Please design the bend relief behind an SC fibre plug. The cable is 3.0 mm in diameter and must not bend tighter than 30 mm radius where it leaves the plug, at -20 to +50 C.

Datum: the front end of the boot, x = 0, increasing along the cable. There the boot sits on a metal sleeve. From 0.5 to 3.6 the sleeve has a waist of 3.97 diameter; from 4.1 to 5.1 it is 4.40, and there it ends. The boot is pushed on from behind by hand and has to stay on.

The plug's housing slides over the front of the boot as far as x = 3.1; its opening is 6.0 high. A clip follows as far as 4.4, with a 6.6 hole. The boot must end before x = 41. 200,000 are needed each year.

It must stretch over the sleeve and stay flexible in the cold, so it is moulded in TPE. The core pin leaves by the wide end, and the soft bead stretches off it.

The bead's 3.67 bore lies in the sleeve's waist, 0.3 tight. To come off, it would have to climb the 4.40 end. A small cone at the mouth starts it on the sleeve. It opens to 4.7, which clears the sleeve's end by 0.15 all round and leaves a 0.4 wall at the front edge. A cone only 0.7 wider than the bead's bore would open to 4.37, 0.03 less than the sleeve's end, and would butt against it.

Outside, the first 3.1 is only 5.5 in diameter, so the housing can slide over it. The boot then swells to 6.0 and tapers to 4.1 at x = 32.6, so it grows softer toward the tip.

Eleven pairs of 0.7 slots, alternately above and below and at the sides, leave webs 2.2 wide. They lie closer together toward the tip, where the bend should begin. The last 2 grips the cable at 2.8; ahead of that the bore is free. The 30 radius is to be tested.

The model, in FreeCAD:

```python
"""SC boot. Here x is measured from the plug's nose: the boot's front end, the brief's x = 0, is at 23.4."""

import math
import FreeCAD as App
import Part
from FreeCAD import Vector

PLAY = 0.1
CABLE_D = 3
SLEEVE_WALL = 0.4
CRIMP, KNURL_BITE, JACKET_BITE = 0.3, 0.08, 0.3  # on the diameter: a sleeve's room before it is crimped, and its bite after
SC_L = 24.5
SC_STROKE = 2
SC_FRAME_H = 5.5
SC_TAIL_D, SC_TAIL_END = 4.3, 22
SC_SLEEVE_X, SC_JACKET_X, SC_SLEEVE_END, SC_STEP_D, SC_BELL_L = 17, 23.4, 28.5, 4.1, 1
SC_BOOT_END, SC_BOOT_D, SC_SLOT_W = 56, 6, 0.7
SC_SLOTS = [3.6 + 1.75 * k + 0.05 * k * k for k in range(11)]  # from the boot's end, closer toward it
BOOT_TIP_D, BOOT_WEB = 4.1, 2.2
BOOT_GRIP = 0.3
BOOT_TIP_GRIP = 0.2


def turned(*outline):
    """Revolves an outline of (x, diameter) about the plug's axis."""
    points = [Vector(x, d / 2, 0) for x, d in outline]
    half = Part.Face(Part.makePolygon(points + points[:1]))
    return half.revolve(Vector(0, 0, 0), Vector(1, 0, 0), 360)


def block(x0, x1, w, h, y=0, z=0):
    """A box from x0 to x1, centred on y and z."""
    return Part.makeBox(x1 - x0, w, h, Vector(x0, y - w / 2, z - h / 2))


def sleeve_blank(front, post_end, jacket, end, post_d, small):
    """A crimp sleeve as it is made, wide enough to slide over knurl, yarn and jacket. Its stations are (x, bore, outside)."""
    large = post_d + 2 * SLEEVE_WALL
    return [(x, bore + CRIMP, d + CRIMP) for x, bore, d in ((front, post_d, large), (post_end, post_d, large), (jacket, CABLE_D, small), (end, CABLE_D, small))]


def crimped(station, x, bore):
    """The same metal, closed to that bore."""
    _, open_bore, d = station
    return x, bore, math.sqrt(d**2 - open_bore**2 + bore**2)


SC_BLANK = sleeve_blank(SC_SLEEVE_X, SC_TAIL_END, SC_JACKET_X, SC_SLEEVE_END, SC_TAIL_D, SC_STEP_D)
SC_BELL_X = SC_SLEEVE_END - SC_BELL_L
SC_WAIST = [(SC_JACKET_X, CABLE_D), (SC_JACKET_X + 0.5, CABLE_D - JACKET_BITE), (SC_BELL_X - 0.5, CABLE_D - JACKET_BITE)]
SC_SLEEVE = [*[crimped(SC_BLANK[0], x, SC_TAIL_D - KNURL_BITE) for x in (SC_SLEEVE_X, SC_TAIL_END)],
             *[crimped(SC_BLANK[-1], x, bore) for x, bore in (*SC_WAIST, (SC_BELL_X, CABLE_D + CRIMP), (SC_SLEEVE_END, CABLE_D + CRIMP))]]


def boot_core(seat, end):
    """The room in a boot: its seat of (x, diameter) on the crimp sleeve, with a lead-in wider than the sleeve's end; free where it bends; snug on the cable at its tip."""
    (front, mouth), tip = seat[0], CABLE_D - BOOT_TIP_GRIP
    return turned((front, 0), (end, 0), (end, tip), (end - 2, tip), (end - 3, CABLE_D + PLAY), (seat[-1][0] + 5, CABLE_D + 0.6), *seat[:0:-1], (front + 0.6, mouth), (front, seat[-1][1] + BOOT_GRIP + 0.3))


def sc_boot_core():
    """A bead lies in the sleeve's waist, ahead of its wide end."""
    waist, bell = (SC_SLEEVE[k][2] - BOOT_GRIP for k in (3, -1))
    return boot_core([(SC_JACKET_X, waist), (SC_WAIST[-1][0], waist), (SC_BELL_X, bell), (SC_SLEEVE_END, bell)], SC_BOOT_END)


def make_boot(outside, end, slots, slot_w, core):
    """Its slots come in pairs, by turns above and below and at the sides."""
    reach = 8
    boot = turned((end, BOOT_TIP_D), (end, 0), (outside[0][0], 0), *outside)
    for k, slot in enumerate(slots):
        for off in ((BOOT_WEB + reach) / 2, -(BOOT_WEB + reach) / 2):
            boot = boot.cut(block(end - slot - slot_w / 2, end - slot + slot_w / 2, reach, reach, y=off * (k % 2), z=off * (1 - k % 2)))
    return boot.cut(core).removeSplitter()


step = SC_L + SC_STROKE  # the housing slides over the boot as far as this
outside = [(SC_JACKET_X, SC_FRAME_H), (step, SC_FRAME_H), (step + 1.5, SC_BOOT_D), (step + 4, SC_BOOT_D)]

result = make_boot(outside, SC_BOOT_END, SC_SLOTS, SC_SLOT_W, sc_boot_core())
Part.show(result)
```
